- Drives the output wheel of a micro servo; 2,000,000 needed a year.
- Runs free on a fixed 1.2 steel pin. z = 0 is the top of the gear below, on which it rests; a fixed face above it lies at z = 6.4.
- Driven by a 10-tooth pinion: module 0.25, shift +0.75, tip 3.28, z = -0.2 to 2.6, reduction 37:10.
- Drives a 25-tooth wheel: module 0.35, shift -0.07, 9.62 across, z = 2.6 to 6.2, reduction 25:8. This wheel slides into mesh from above.
- Both mates share one axis, 6.0 away. Pressure angle 20 degrees.
- Room: 10.0 across up to z = 3.55, then 3.95, with a 0.4 corner radius at its top.
- Torque: 63 mN m at a rare stall, a third of that in normal use. Speed 310 rpm, reversing.
- Greased; humidity varies.

At stall, before friction, the upper teeth push with 63 / 1.45 = 43 N, far more than fine nylon teeth like. I choose acetal: it is stronger than damp nylon and hardly swells, so all teeth are moulded at their working size.

The output pinion has eight teeth of module 0.35, shifted out by 0.8 module to thicken their roots. That makes it 3.80 across, which just fits the narrow room, and leaves 0.50 of rim over the 1.23 bore. I estimate 61 MPa in these teeth at stall, close to what acetal bears, so stall has to stay rare.

The wheel has 37 teeth and is 2.4 thick. The pinion runs on for 3.85 and stops 0.15 below the fixed face so that the gear can't bind. Its top is chamfered to let the output wheel slide in. One injection moulding makes both, gated in three dimples under the wheel.

The model, in FreeCAD:

```python
"""Third gear."""

import math
import FreeCAD as App
import Part
from FreeCAD import Vector

TAB_Z = 16.5
DECK_Z = TAB_Z
FIT = 0.1
GEAR_LEAD_IN = 0.15
WELL_DEPTH = 0.3
STAGES = [(0.2, 9, 47), (0.25, 9, 39), (0.25, 10, 37), (0.35, 8, 25)]
CENTRES = [5.5, 6, 6, 6]
PINION_SHIFTS = [0.6, 0.45, 0.75, 0.8]  # in modules; they share the tooth stress between pinion and wheel
PINION_ADDENDA, PINION_DEDENDA = [1.45, 1.38, 1.56, 1.43], [0.5, 0.52, 0.52, 0.6]  # working depths in modules; in room air the contact ratios stay over 1.1 with all play taken up
PRESSURE_ANGLE, TIP_CLEARANCE, BACKLASH = 20, 0.2, 0.1  # the last two in modules
SWELL_ALLOWANCES = [0.03, 0.03, 0, 0]  # the plain nylon wheels' teeth are moulded so much further in, and grow to their working depth in room air
WHEEL_FACES = [0.7, 0.9, 2.4, 3.6]
PAD_H, WHEEL_GAP, END_FLOAT, TOOTH_CHAMFER = 0.15, 0.2, 0.15, 0.3
BORE_PLAY = 0.03  # across; the bore is moulded on a ground core pin
PIN_D = 1.2
DIMPLE_D = 1.1
DIMPLE_DEPTH = 0.15
DIMPLES = 3
DIMPLE_R = 2.9
WELL_Z = DECK_Z - WELL_DEPTH
WHEEL_Z = [WELL_Z + PAD_H + k * WHEEL_GAP + sum(WHEEL_FACES[:k]) for k in range(4)]
SOCKET_Z = WHEEL_Z[3] + WHEEL_FACES[3] + WHEEL_GAP
GEAR_GATES = [(DIMPLE_R * math.cos(math.tau * k / DIMPLES), DIMPLE_R * math.sin(math.tau * k / DIMPLES)) for k in range(DIMPLES)]


def ring(points):
    """The solid that a profile of (radius, height) points sweeps around the z axis."""
    corners = [Vector(r, 0, z) for r, z in points]
    profile = Part.Face(Part.makePolygon(corners + corners[:1]))
    return profile.revolve(Vector(0, 0, 0), Vector(0, 0, 1), 360)


def bore(d, depth, lead_in):
    """The room of a hole from z = 0 upward, with a chamfer at its mouth."""
    return ring([(0, 0), (d / 2 + lead_in, 0), (d / 2, lead_in), (d / 2, depth), (0, depth)])


def dimple(d):
    """The room of a gate's dimple in a face at z = 0 that looks down."""
    return Part.makeCone(d / 2, d / 2 - DIMPLE_DEPTH, DIMPLE_DEPTH)


def polar(r, degrees):
    return r * math.cos(math.radians(degrees)), r * math.sin(math.radians(degrees))


def involute(angle):
    return math.tan(angle) - angle


def base_radius(module, count):
    return module * count / 2 * math.cos(math.radians(PRESSURE_ANGLE))


def teeth(z, module, count, shift, radii, first):
    """An involute spur gear's face at height z, with a tooth at the angle first. The flanks work from foot to tip, and one full fillet joins each pair of feet."""
    root_r, foot_r, tip_r = radii
    pressure, base_r = math.radians(PRESSURE_ANGLE), base_radius(module, count)
    thickness = module * (math.pi / 2 + 2 * shift * math.tan(pressure) - BACKLASH / 2)

    def half_angle(r):
        return math.degrees(thickness / (module * count) + involute(pressure) - involute(math.acos(base_r / r)))

    step, edges = 360 / count, []
    half_gap = step / 2 - half_angle(foot_r)
    lean = half_gap + math.degrees(math.acos(base_r / foot_r))
    handle = 4 / 3 * (polar(foot_r, half_gap)[0] - root_r) / math.cos(math.radians(lean))
    flank = [foot_r + (tip_r - foot_r) * share for share in (0, 0.03, 0.12, 0.3, 0.6, 1)]
    for middle in (first + k * step for k in range(count)):
        flanks = []
        for side in (-1, 1):
            curve = Part.BSplineCurve()
            curve.interpolate([Vector(*polar(r, middle + side * half_angle(r)), z) for r in flank])
            flanks.append(curve.toShape())
        tip = Part.Arc(*(Vector(*polar(tip_r, middle + side * half_angle(tip_r)), z) for side in (-1, 0, 1)))
        gap = middle + step / 2
        feet = [Vector(*polar(foot_r, gap + side * half_gap), z) for side in (-1, 1)]
        inward = [Vector(*polar(-handle, gap + side * lean), 0) for side in (-1, 1)]
        fillet = Part.BezierCurve()
        fillet.setPoles([feet[0], feet[0] + inward[0], feet[1] + inward[1], feet[1]])
        edges += [flanks[0], tip.toShape(), flanks[1], fillet.toShape()]
    return Part.Face(Part.Wire(edges))


def working_angle(stage):
    module, pinion, wheel = STAGES[stage]
    return math.acos(base_radius(module, pinion + wheel) / CENTRES[stage])


def mesh_radii(stage):
    """Root, foot and tip radius of a stage's pinion, and of its wheel. A flank's foot is where the mate's tip first meets it."""
    module, pinion, wheel = STAGES[stage]
    centres = CENTRES[stage]
    bases = [base_radius(module, count) for count in (pinion, wheel)]
    tips = [module * (pinion / 2 + PINION_ADDENDA[stage]), centres - module * (pinion / 2 - PINION_DEDENDA[stage])]
    rolls = [centres * math.sin(working_angle(stage)) - math.sqrt(tip ** 2 - base ** 2) for tip, base in zip(tips, bases)]
    return [(centres - tips[mate] - TIP_CLEARANCE * module, math.hypot(bases[own], max(rolls[mate], 0)), tips[own]) for own, mate in ((0, 1), (1, 0))]


def pinion_plan(z, stage, toward):
    """The pinion of a stage, with a tooth toward its wheel."""
    module, count, _ = STAGES[stage]
    return teeth(z, module, count, PINION_SHIFTS[stage], mesh_radii(stage)[0], toward)


def wheel_plan(z, stage, toward):
    """The wheel of a stage, shifted to suit its centres and its swelling, with a gap toward its pinion."""
    module, pinion, count = STAGES[stage]
    pressure = math.radians(PRESSURE_ANGLE)
    shift = (involute(working_angle(stage)) - involute(pressure)) * (pinion + count) / (2 * math.tan(pressure)) - PINION_SHIFTS[stage]
    allowance = SWELL_ALLOWANCES[stage]
    return teeth(z, module, count, shift - allowance / module, [r - allowance for r in mesh_radii(stage)[1]], toward + 180 / count)


stage = 2
wheel_toward = 0
pinion_toward = 0
top = SOCKET_Z - END_FLOAT
shaft_d = PIN_D

height, tip_r = top - WHEEL_Z[stage], mesh_radii(stage + 1)[0][2]
wheel = wheel_plan(0, stage, wheel_toward).extrude(Vector(0, 0, WHEEL_FACES[stage]))
pinion = pinion_plan(WHEEL_FACES[stage], stage + 1, pinion_toward).extrude(Vector(0, 0, height - WHEEL_FACES[stage]))
gear = wheel.fuse(pinion)
# The pinion's teeth are chamfered where the next wheel slides into mesh
chamfer = ring([(tip_r - TOOTH_CHAMFER, height), (tip_r + FIT, height - TOOTH_CHAMFER - FIT), (tip_r + FIT, height)])
# The ring's seam is turned into a gap, so that each tooth gets a chamfer in one piece
chamfer.rotate(Vector(0, 0, 0), Vector(0, 0, 1), pinion_toward + 180 / STAGES[stage + 1][1])
gear = gear.cut(chamfer)
gear = gear.cut(bore(shaft_d + BORE_PLAY, height, GEAR_LEAD_IN))
for x, y in GEAR_GATES:
    gear = gear.cut(dimple(DIMPLE_D).translated(Vector(x, y, 0)))

result = gear
Part.show(result)
```
